This plate joins wheels, handles and brush head to the hull of a 53 kg outdoor cleaner. Each machine has one left and one right, so 600 a year.

x forward from mid-wheelbase, z up from the ground. The hull's floor underside is at z=18, its rim at 110, its ends at x=±261.

Screws passing through (x/z): M5 −248/35,101; 248/35,68,101; 176,224/27,73; 57/101. M8 ±174,±204/101. M10 axles ±33/30.8.
Screws ending in the plate: M5 ±100,±152/31; 266,284/34; 268/96; 272/86. M6 ±140/101.
Bearing nose Ø48: 200/46. M12 idler axle, sliding from −202 to −188/46. Head's 8 mm pins: 278.7/93.7 and 288.7/67.6. Cable plug Ø12: 267.5/61.

Worst case, the track pulls its two end wheels together with 2 kN, 44 mm outside the plate. The head weighs 15 kg.

The track's pull is what sets the thickness. Two kilonewtons at 44 mm, plus half the plate, bend it with 96 N m. Across the idler's slot and the M8 hole above it about 71 mm of height are left. At 8 mm thick that is about 127 MPa, if the hull gave no help. Six millimetres would bring it to some 220, too near the yield of 6061-T6. The 48 mm seat and the M8 hole above it leave less, only 36 mm, and the whole 96 N m would mean some 250 MPa there. But the moment comes in through the bearing block behind the seat, by its M5 screws at x=176 and 224, and grows from nothing at the front pair to 96 N m at the rear pair. So the plate sees about 145 MPa at most, just in front of the rear pair. Six millimetres would bring that to some 250, about the yield itself.

The blank is laser cut from plate. Then the 48 mm seat, the 12.5 mm slot and the pin holes are milled and reamed, because they locate bearing, axle and head. Black anodising follows.

Every hole goes right through, threads too, so either face can look outward and one plate serves both sides. The lower edge is at 18 and covers the edge of the floor. In front the plate grows into an ear, up to x=303, that holds the two pins.

CAD program (build123d, mm):

```python
"""Side plate, drawn lying flat: y is the height above the ground (the brief's z), z the thickness."""

import math
from build123d import *

X, Y, Z = Vector(1, 0, 0), Vector(0, 1, 0), Vector(0, 0, 1)
SIDES = (-1, 1)  # the two ways along x: rear, front
DOWN = (Align.CENTER, Align.CENTER, Align.MAX)
G8, G4 = 9.73, 13.16  # G1/8, G1/4
PITCH = {3: 0.5, 4: 0.7, 5: 0.8, 6: 1, 8: 1.25, 10: 1.5, 12: 1.75, G8: 0.907, G4: 1.337}
CORE = {3: 2.5, 4: 3.3, 5: 4.2, 6: 5, 8: 6.8, 10: 8.5, 12: 10.2, G8: 8.7}
CLEAR = {3: 3.4, 4: 4.5, 5: 5.5, 6: 6.6, 8: 9, 12: 12.5}
DRILL_POINT = 118
HULL_X = 261  # to the outside of the end walls
HULL_TOP = 110
FLOOR_Z = 21  # the floor's upper face
TRAY_T = 3
SIDE_IN, SIDE_T = 222, 8
SIDE_X = 265
EAR = [(297, 26), (303, HULL_TOP)]  # carries the head and a sensor arm
SCREW_ROW = 101  # height of the screws along the side plate
POST_X, POST_Y, POST_H = 20, 30, 84
POST_AT = (HULL_X - TRAY_T - POST_X / 2, SIDE_IN - POST_Y / 2, HULL_TOP - POST_H / 2)
POST_SIDE_Z = (SCREW_ROW, POST_AT[2], 2 * POST_AT[2] - SCREW_ROW)
MEMBER_X = 189
MEMBER_PITCH = 30
RAIL_H = 20
RAIL_Z = FLOOR_Z + RAIL_H / 2
RAIL_SIDE_X = (-152, -100, 100, 152)
CLIP_X = 57
EAR_TAPS = [(268, 96), (272, 86)]  # spare threads for a scraper that can be added; set screws blank them
TRACK_PITCH = 12.5
WHEELBASE = 32 * TRACK_PITCH
AXLE_Z = 46  # also the radius over the ribs
LAND_R = 38  # the track's inside, between its teeth
TOOTH_PLAY = 0.2
ROAD_X = 33
ROAD_R = 23
ROAD_Z = AXLE_Z - LAND_R + ROAD_R - TOOTH_PLAY
ROAD_M = 10
TENSION_TRAVEL = (-2, 12)  # back to tension the track; forward until its ridge passes over the wheels' teeth
BLOCK_SCREW_X = 24
BLOCK_HOLES, GEARBOX_HOLES = ([(k * BLOCK_SCREW_X, y) for k in SIDES for y in rows] for rows in ((-19, 27), (-14, 14)))
NOSE_D = 48
BRACKET_X = 140
BRUSH_X = 403
BRUSH_D = 135
HEAD_TILT = 11
PIVOT = (-127, 2)
LIMIT_R = 28
LIMIT_ANGLE = -58
PIN_D = 8
OUTRIGGER_X = 275
OUTRIGGER_Z = 54
OUTRIGGER_SCREW = (9, 20)
EAR_ENTRY = (267.5, 61)
GROMMET_HOLE = 12


def at(origin, z_dir, x_dir=None):
    z_dir = Vector(z_dir)
    return Location(Plane(origin, x_dir or (X if abs(z_dir.X) < 0.5 else Y), z_dir))


def turned(point, angle):
    return tuple(Vector(*point).rotate(Axis.Z, angle))[:2]


def spot(place, x=0, y=0, z=0):
    return tuple(round(v, 3) for v in (place * Pos(x, y, z)).position)


HEAD = Pos(BRUSH_X, 0, BRUSH_D / 2) * Rot(0, HEAD_TILT, 0)
PIVOT_AT = spot(HEAD, PIVOT[0], 0, PIVOT[1])[::2]
LIMIT_AT = tuple(Vector(*PIVOT_AT) + Vector(*turned((LIMIT_R, 0), LIMIT_ANGLE - HEAD_TILT)))[:2]


def plain(start, along, d, depth, **more):
    return dict(at=tuple(start), along=tuple(along), d=d, depth=depth, through=True, **more)


def tapped(start, along, m, length, through=False):
    return dict(at=tuple(start), along=tuple(along), d=CORE[m], depth=length if through else length + math.ceil(3 * PITCH[m]), tap=m, tap_depth=length, through=through)


def drill(holes):
    """Cuts a table of holes into the part that is being built."""
    for hole in holes:
        r = hole["d"] / 2
        with Locations(at(hole["at"], -Vector(hole["along"]))):
            Cylinder(r, hole["depth"], align=DOWN, mode=Mode.SUBTRACT)
            if "tap" in hole:
                Cylinder(hole["tap"] / 2, hole["tap_depth"], align=DOWN, mode=Mode.SUBTRACT)
            if "counterbore" in hole:
                Cylinder(hole["counterbore"][0] / 2, hole["counterbore"][1], align=DOWN, mode=Mode.SUBTRACT)
            if not hole["through"]:
                with Locations((0, 0, -hole["depth"])):
                    Cone(0, r, r / math.tan(math.radians(DRILL_POINT / 2)), align=DOWN, mode=Mode.SUBTRACT)


def polygon(points, radius=0):
    """A flat outline; radius rounds all its corners, or is a list with one for each."""
    face = Face(Wire.make_polygon([(x, y, 0) for x, y in points]))
    face = face if face.normal_at().Z > 0 else -face
    for (x, y), r in zip(points, radius if isinstance(radius, list) else [radius] * len(points)):
        if r:
            face = face.fillet_2d(r, [min(face.vertices(), key=lambda v: math.hypot(v.X - x, v.Y - y))])
    return face


POST_SCREWS = [*((-POST_AT[0], z) for z in POST_SIDE_Z[::2]), *((POST_AT[0], z) for z in POST_SIDE_Z)]
MEMBER_SCREWS = [(end * MEMBER_X + k * MEMBER_PITCH / 2, SCREW_ROW) for end in SIDES for k in SIDES]
BLOCK_SCREWS, GEARBOX_SCREWS = ([(WHEELBASE / 2 + x, AXLE_Z + z) for x, z in holes] for holes in (BLOCK_HOLES, GEARBOX_HOLES))
OUTRIGGER_SCREWS = [(OUTRIGGER_X + k * OUTRIGGER_SCREW[0], OUTRIGGER_Z - OUTRIGGER_SCREW[1]) for k in SIDES]
SIDE_HOLES = [
    *(plain((*p, SIDE_T), -Z, CLEAR[5], SIDE_T) for p in [*POST_SCREWS, *BLOCK_SCREWS, (CLIP_X, SCREW_ROW)]),
    *(plain((*p, SIDE_T), -Z, CLEAR[8], SIDE_T) for p in MEMBER_SCREWS),
    *(plain((k * ROAD_X, ROAD_Z, SIDE_T), -Z, ROAD_M + 0.2, SIDE_T) for k in SIDES),
    *(tapped((*p, SIDE_T), -Z, 5, SIDE_T, True) for p in [*((x, RAIL_Z) for x in RAIL_SIDE_X), *OUTRIGGER_SCREWS, *EAR_TAPS]),
    *(tapped((end * BRACKET_X, SCREW_ROW, SIDE_T), -Z, 6, SIDE_T, True) for end in SIDES),
    *(plain((*p, SIDE_T), -Z, PIN_D, SIDE_T, ream=True) for p in (PIVOT_AT, LIMIT_AT)),
    plain((*EAR_ENTRY, SIDE_T), -Z, GROMMET_HOLE, SIDE_T),
]


def side_plate_outline():
    bottom = FLOOR_Z - TRAY_T  # it laps the floor's edge
    with BuildSketch() as outline:
        add(polygon([(-SIDE_X, HULL_TOP), (-SIDE_X, bottom), (SIDE_X, bottom), *EAR], [1, 4, 8, 4, 4]))
        with Locations((sum(TENSION_TRAVEL) / 2 - WHEELBASE / 2, AXLE_Z)):  # the idler's axle slides here
            SlotCenterToCenter(TENSION_TRAVEL[1] - TENSION_TRAVEL[0], CLEAR[12], mode=Mode.SUBTRACT)
    return outline.sketch


with BuildPart() as plate:
    extrude(side_plate_outline(), SIDE_T)
    with Locations((WHEELBASE / 2, AXLE_Z, SIDE_T)):
        Hole(NOSE_D / 2)
    drill(SIDE_HOLES)

result = plate.part
```
